- Front journal on which a robot's hip block swings sideways in its bracket.
- Datum: the block's front face; distances run forward along the swing axis.
- Block: a recess 6.1 mm wide and 1.5 mm deep, with an M4 thread on the axis behind it.
- Bearing: 6 x 13 x 5 mm, from 4 to 9 mm; its inner ring is 8.2 mm across. It sits in the bracket.
- The bracket's wall lies between 1 and 4 mm, with a 10.5 mm hole.
- An M4 button-head screw comes in from the front, through bearing and journal.
- Load: about 220 N across the axis at the bearing; small swings in walking.
- The inner ring must not turn on the journal.
- Two a year.

One small turned sleeve does three jobs. A 6 mm spigot, 1.3 mm long, centres it in the block's recess. An 8 mm collar, 4 mm long, spaces the bearing from the block and passes the bracket's hole with 1.25 mm all round. A 6 mm journal carries the inner ring.

The journal ends 0.2 mm short of the bearing's front face, so the screw's head clamps the ring against the collar and keeps it from turning. At 8 mm the collar touches only the inner ring.

A 4.2 mm bore for the screw leaves a 0.9 mm wall. The 220 N acts 2.5 mm in front of the collar and makes about 34 MPa there. At the block's face the moment is 1.4 N m; with 2 kN of screw tension the joint stays shut up to about 3 N m.

I turn it from 303 stainless, which cuts cleanly at this size and won't rust bare.

The part in build123d (millimetres):

```python
"""Roll pivot. z runs forward along the swing axis; the block's front face is at z = 32."""

from typing import NamedTuple
from build123d import *

LEAD_IN = 0.3
PITCH = {2: 0.4, 2.5: 0.45, 3: 0.5, 4: 0.7, 5: 0.8, 16: 1}  # M16 is a fine thread
BEARINGS = {"6800": (10, 19, 5, 12.9), "686": (6, 13, 5, 8.2)}  # bore, outside, width, inner ring
UNIT_FRONT = 32
CHEEK_IN = 33
CHEEK_T = 8
Z = Vector(0, 0, 1)
UP = (Align.CENTER, Align.CENTER, Align.MIN)
SUB = Mode.SUBTRACT


def frame(at=(0, 0, 0), z=Z, x=None):
    return Location(Plane(at, x_dir=x, z_dir=z))


def outline(points):
    """A polygon; a third number rounds that corner."""
    with BuildSketch() as shape:
        Polygon(*(p[:2] for p in points), align=None)
        for x, y, r in (p for p in points if len(p) > 2):
            fillet(shape.vertices().sort_by_distance((x, y, 0))[0], r)
    return shape.sketch


def turn(profile, mode=Mode.ADD):
    """Revolves (diameter, z) points about z."""
    revolve(Plane.XZ * outline([(d / 2, z) for d, z in profile]), Axis.Z, mode=mode)


class Holes(NamedTuple):
    """kind: cut (with the outline, or printed), drill, tap, ream, match (reamed with its mates), seat (bored, with a shoulder) or flat (a counterbore)."""

    kind: str
    d: float
    at: list
    depth: float
    along: Vector = -Z
    blind: bool = False

    @property
    def core(self):
        return round(self.d - PITCH[self.d], 2) if self.kind == "tap" else round(self.d - 0.2, 1) if self.kind in ("ream", "match") else self.d

    @property
    def drilled(self):
        return self.depth + self.blind * (3 * PITCH[self.d] if self.kind == "tap" else 1 if self.kind in ("ream", "match") else 0)


def drill(*table):
    for h in table:
        with Locations(*(frame(p, h.along) for p in h.at)):
            Cylinder(h.d / 2, h.depth, align=UP, mode=SUB)
            if h.kind in ("ream", "seat") and h.d > 4:
                Cone(h.d / 2 + LEAD_IN, h.d / 2, LEAD_IN, align=UP, mode=SUB)
            if h.blind:
                Cylinder(h.core / 2, h.drilled, align=UP, mode=SUB)
                with Locations((0, 0, h.drilled)):
                    Cone(h.core / 2, 0, 0.3 * h.core, align=UP, mode=SUB)


SMALL = BEARINGS["686"]


def ends(d, z, c=0.5):
    return [(d, z - c), (d - 2 * c, z)]


PIVOT_COLLAR = CHEEK_IN + CHEEK_T - SMALL[2]
PIVOT = [(SMALL[0], UNIT_FRONT - 1.3), (SMALL[0], UNIT_FRONT), (8, UNIT_FRONT), (8, PIVOT_COLLAR), (SMALL[0], PIVOT_COLLAR), *ends(SMALL[0], CHEEK_IN + CHEEK_T - 0.2, 0.3)]
PIVOT_HOLES_AXIAL = [Holes("drill", 4.2, [(0, 0, PIVOT[-1][1])], PIVOT[-1][1] - PIVOT[0][1])]
outside = PIVOT
bore = ()
holes = PIVOT_HOLES_AXIAL

with BuildPart() as part:
    turn([*outside, *(bore or [(0, outside[-1][1]), (0, outside[0][1])])])
    drill(*holes)

result = part.part
```
